Two parallel chair legs, 19.05 mm round tubes with their axes 213 mm either side of the middle, need a tie that stops them splaying or racking when a sitter shifts; no figure is set for that push. Each leg has a 5.3 mm hole through its axis from front to back, both at the same height, and the tie is fixed to the legs' rear sides. When the chair folds, another pair of legs closes in behind it, so between 179 and 199 mm from the middle nothing may stand more than 11.5 mm behind the legs' axes. With the chair open, the legs lean back 33° from upright. The chair is used outdoors as well as indoors, and 200,000 ties are needed a year.

With one hole in each leg, a plain flat tab could turn about its fastener and the legs could rack. The ends therefore have to grip the leg's shape.

I use S235 tube, 15.875 × 0.9 mm, cut to length. Each end is pressed shut into a double wall 1.8 mm thick and pierced at 5.3 mm. A rivet goes through leg and tab, and its die cups the tab round the back of the leg, 45° to each side of the hole. That keys the joint without a weld.

The ends are pressed flush with the tube's rear side, so tab and cup both stay 11.3 mm behind the legs' axes, inside the limit. Between the ends 338 mm of tube stays round and stiff. Two 3 mm holes let water out, and the brace is powder coated.

The holes lie on the round tube's lowest line while the chair stands open. With the legs leaning back 33°, that is 57° round from the rear side, toward the feet; holes square to the rear would keep water up to 2 mm deep along the tube. About 0.1 ml still stays in each pressed end, whose lower edge hangs up to 6 mm below that line; a hole there would weaken the end beside the leg. Turned over, the brace would fit just as well but its holes would face up, so a sprung pin in the riveting jig has to enter one of them.

The part in CadQuery (millimetres):

```python
"""Front brace. Origin on the round tube's axis, 3.4 mm behind the legs' axes;
x across the chair, y up the legs, z toward the front."""

from math import cos, pi, radians, sin
import cadquery as cq

SIDES = (-1, 1)
TUBE = 19.05
BRACE, BRACE_WALL = 15.875, 0.9  # 5/8 inch, 20 gauge
TUBE_R = TUBE / 2
RIVET_HOLE = 5.3
LEAN, MAIN_X = 57, 213  # the open chair's legs rise at 57 degrees from the floor
FRONT_FLAT_X, BRACE_RUN = 188, 1.2 * BRACE
CUP_R, CUP_ANGLE, CUP_BEND_R = TUBE_R + BRACE_WALL, 45, 3  # the front brace's ends reach so far round each side of the leg
VENT, VENT_X = 3, 100  # drain holes in the braces


def pressed_end(tab):
    """A brace's end, along z from where it is still round, pressed shut flush with its +x side.
    The flat follows the line tab."""
    half, shut = pi * (BRACE - BRACE_WALL) / 4 - BRACE_WALL / 2, cq.Vector(BRACE / 2 - BRACE_WALL, 0, BRACE_RUN)

    def ring(radius):
        arcs = ((-80, 80), (80, 100), (100, 260), (260, 280))
        return cq.Wire.assembleEdges(
            [cq.Edge.makeCircle(radius, cq.Vector(0, 0, 0), cq.Vector(0, 0, 1), a, b) for a, b in arcs]
        )

    def lips(r):
        return (
            cq.Workplane("XY", origin=shut.toTuple())
            .moveTo(r, -half)
            .lineTo(r, half)
            .threePointArc((0, half + 0.9 * r), (-r, half))
            .lineTo(-r, -half)
            .threePointArc((0, -half - 0.9 * r), (r, -half))
            .wire()
            .val()
        )

    outside = cq.Solid.makeLoft([ring(BRACE / 2), lips(BRACE_WALL)], True)
    inside = cq.Solid.makeLoft([ring(BRACE / 2 - BRACE_WALL), lips(0.05)], True)
    flat = cq.Solid.sweep(lips(BRACE_WALL), [], tab.moved(cq.Location(shut)))
    return cq.Workplane(obj=outside).cut(cq.Workplane(obj=inside)).union(cq.Workplane(obj=flat))


def cup():
    """The middle line of the front brace's flat: it rises to the leg's inner side, and wraps round its back."""
    angle = radians(CUP_ANGLE)
    leg, start = MAIN_X - FRONT_FLAT_X, 2 * (CUP_R + CUP_BEND_R) * sin(angle)
    return (
        cq.Workplane("ZX")
        .lineTo(leg - start, 0)
        .tangentArcPoint((CUP_R * sin(angle), -CUP_R * (1 - cos(angle))))
        .tangentArcPoint((2 * CUP_BEND_R * sin(angle), 0))
        .tangentArcPoint((2 * CUP_R * sin(angle), 0))
        .wire()
        .val()
    )


round_x = FRONT_FLAT_X - BRACE_RUN
brace = (
    cq.Workplane("YZ", origin=(-round_x, 0, 0))
    .circle(BRACE / 2)
    .circle(BRACE / 2 - BRACE_WALL)
    .extrude(2 * round_x)
)

end = pressed_end(cup()).val()
for side in SIDES:
    plane = cq.Plane((side * round_x, 0, 0), (0, 0, -1), (side, 0, 0))
    brace = brace.union(cq.Workplane(obj=end.moved(plane.location)))

rivet_holes = (
    cq.Workplane("XY")
    .pushPoints([(side * MAIN_X, 0) for side in SIDES])
    .circle(RIVET_HOLE / 2)
    .extrude(BRACE, both=True)
)
vents = (
    cq.Workplane("XY")
    .pushPoints([(side * VENT_X, 0) for side in SIDES])
    .circle(VENT / 2)
    .extrude(-BRACE)
    .rotate((0, 0, 0), (1, 0, 0), -LEAN)  # from the rear side to the open chair's lowest line
)

result = brace.cut(rivet_holes).cut(vents)
```
